Behind the live contacts of an outdoor charging connector, four insulated cores leave a chamber that must stay dry. The handle behind it may fill with splashed water. We need the closure between the two.

- The chamber ends in a D-shaped seat, 23.7 mm in radius, with its flat 16.7 mm from the centre and the corners beside it rounded to 2 mm. It is 5 mm deep, narrows by 0.05 mm a side, and ends at a ledge 1 mm wide.
- Three cores of 4.8 mm pass at (0, 0) and (±16, 0); one of 2.4 mm passes at (-8, 11.2), with the flat toward +y.
- Ribs in the handle stand up to 0.4 mm behind the seat's open end, outside a radius of about 21 mm.
- The closure is threaded onto the cores before their contacts are crimped, then pushed into the seat by hand.
- Splash water only, IP44; -25 to +40 °C outside, with cores warmed by 32 A.
- 30,000 a year.

One plug can seal all four cores and the chamber's wall together. I press it in silicone, which stays elastic in the cold and beside warm cores.

The plug is 5 mm thick and fills the seat's depth. Its body has a radius of 23.3 mm, 0.4 mm clear at the mouth, so it goes in by hand. Only a lip round the middle, 2 mm high and 24.5 mm in radius, is squeezed, by about 0.8 mm. Silicone doesn't compress, it moves. Of the 1.6 mm² that the wall displaces from the lip's section, the gaps above and below the lip take about 1.1 mm²; the rest bulges from the plug's open faces.

The cores are threaded before crimping, so the holes need no slits. They are 3.8 mm for the 4.8 mm cores and 1.7 mm for the 2.4 mm one, and so stretch by 26% and 41%.

The ledge stops the plug in front and the handle's ribs stop it behind, so it needs no fixing of its own. The mould parts on the lip's flank, which keeps flash off the rim that seals.

CAD program (FreeCAD, mm):

```python
"""Wire seal. The seat's open end is at z = -30, its ledge at z = -25."""

import math

import FreeCAD as App
import Part
from FreeCAD import Vector

FLAT = 7
POWER_WAYS = {"PE": (0, 0), "L": (16, 0), "N": (-16, 0), "L2": (8, -13.9), "L3": (-8, -13.9)}
PILOT_WAYS = {"CP": (-8, 11.2), "PP": (8, 11.2)}
SKIRT_IN = 23.7
SKIRT_END = -30
WIRE_SEAL_T = 5


def pegs(spots, d, z0, z1):
    """Bosses or holes, d across, from z0 up to z1."""
    return [Part.makeCylinder(d / 2, z1 - z0, Vector(x, y, z0)) for x, y in spots]


def dee(r, z0, z1, flat=FLAT, corner=2):
    """The Type 2 outline, a circle with a flat, from z0 to z1."""
    top = r - flat
    c = max(r - 23, corner)
    # centre of the right corner's arc, and the angle where it meets the circle
    cy = top - c
    cx = math.sqrt((r - c) ** 2 - cy ** 2)
    a = math.atan2(cy, cx)
    m = (a + math.pi / 2) / 2

    def points(side):
        return (
            Vector(side * r * math.cos(a), r * math.sin(a), z0),
            Vector(side * (cx + c * math.cos(m)), cy + c * math.sin(m), z0),
            Vector(side * cx, top, z0),
        )

    right, left = points(1), points(-1)
    outline = Part.Wire([
        Part.Arc(left[0], Vector(0, -r, z0), right[0]).toShape(),
        Part.Arc(*right).toShape(),
        Part.LineSegment(right[2], left[2]).toShape(),
        Part.Arc(*reversed(left)).toShape(),
    ])
    return Part.Face(outline).extrude(Vector(0, 0, z1 - z0))


seal = dee(SKIRT_IN - 0.4, SKIRT_END, SKIRT_END + WIRE_SEAL_T)
lip = dee(SKIRT_IN + 0.8, SKIRT_END + 1.5, SKIRT_END + WIRE_SEAL_T - 1.5)
seal = seal.fuse(lip).removeSplitter()
holes = pegs(list(POWER_WAYS.values())[:3], 3.8, SKIRT_END, 0)
holes += pegs([PILOT_WAYS["CP"]], 1.7, SKIRT_END, 0)
seal = seal.cut(holes)

result = seal
Part.show(result)
```
